- Hinged front of a gantry's upper housing. It carries the touchscreen and swings up over the roof for service.
- Datum: x from the machine's middle, y rearward from the deck's front edge, z up from the bench.
- It hangs between side covers 556 mm apart, whose rounded noses (radius 30) span y 156 and z 510 to 809.
- Two friction hinges of 3 N·m each have their axis at y 205, z 815.5, with screws at x ±218 and ±248, y 192. A 15 x 5 mm bar, welded underneath at y 186 to 201, takes these screws.
- The roof starts at y 206.
- Magnetic catches face forward at y 205, and an inductive safety switch at y 206, all at z 515.5 to 527.5.
- Touchscreen: 0.5 kg, cutout 192 x 138 mm, facing the user.
- It must stay wherever it is let go.
- 200 a year.

Magnets need steel to hold, and an inductive switch senses it best, so the hood itself is steel: 1.5 mm DC01, laser-cut, bent and powder coated. No striker plates are needed.

One sheet, 554 mm wide, runs from the hinges over the top, down the front and back under. Its two 30 mm radii continue the covers' noses, and the upper one ends at y 186, where the flat for the bar begins. Behind the lower edge a 20 mm lip turns up to z 530. Its rear face, at y 205, meets the whole height of the catches.

The screen's cutout is centred in the front.

At the worst angle, the sheet's 2.25 kg acts 167 mm from the axis and the screen 162 mm: 9.81 x (2.25 x 0.167 + 0.5 x 0.162) = 4.5 N·m. The hinges hold 6 N·m, so it stays put.

The part in OpenSCAD (millimetres):

```openscad
// Hood.

$fn = 96;

CLEARANCE_M4 = 4.5;
SHEET = 1.5;
COVER_X = 323;
COVER_W = 45;
TOP_Z = 809;
HOOD_Y = 156;
HOOD_Z = 510;
CORNER_R = 30;
HOOD_X = COVER_X - COVER_W - 1;
HINGE_X = 233;
HINGE_Y = 205;
HINGE_HOLES = [15, 13];
HOOD_LIP = 20;
SCREEN_CUTOUT = [192, 138];
SCREEN_Z = (HOOD_Z + TOP_Z) / 2;
EPS = 0.1;

function both(half, about = 0) = [about - half, about + half];

function reverse(points) = [for (i = [len(points) - 1 : -1 : 0]) points[i]];

// A quarter turn counterclockwise about a centre.
function bend(centre, r, start) =
    let (steps = $fn / 4)
    [for (i = [0 : steps]) let (a = start + 90 * i / steps) centre + r * [cos(a), sin(a)]];

// One face of the bent sheet in (y, z), set in from the outside.
function face(inset) = concat(
    [[HINGE_Y - 1, TOP_Z - inset]],
    bend([HOOD_Y + CORNER_R, TOP_Z - CORNER_R], CORNER_R - inset, 90),
    bend([HOOD_Y + CORNER_R, HOOD_Z + CORNER_R], CORNER_R - inset, 180),
    bend([HINGE_Y - 2 * SHEET, HOOD_Z + 2 * SHEET], 2 * SHEET - inset, 270),
    [[HINGE_Y - inset, HOOD_Z + HOOD_LIP]]
);

// The section of a bent wall.
module wall_section() {
    polygon(concat(face(0), reverse(face(SHEET))));
}

module centred(size, radius) {
    offset(r = radius) offset(delta = -radius) square(size, center = true);
}

module hinge_holes() {
    for (at = both(HINGE_X), x = both(HINGE_HOLES[0], at))
        translate([x, HINGE_Y - HINGE_HOLES[1], TOP_Z - SHEET - EPS])
            cylinder(d = CLEARANCE_M4, h = SHEET + 2 * EPS);
}

difference() {
    rotate([90, 0, 90])
        linear_extrude(height = 2 * HOOD_X, center = true)
            wall_section();

    // 7 inch panel cutout
    translate([0, HOOD_Y + SHEET + EPS, SCREEN_Z])
        rotate([90, 0, 0])
            linear_extrude(height = SHEET + 2 * EPS)
                centred(SCREEN_CUTOUT, 1);

    hinge_holes();
}
```
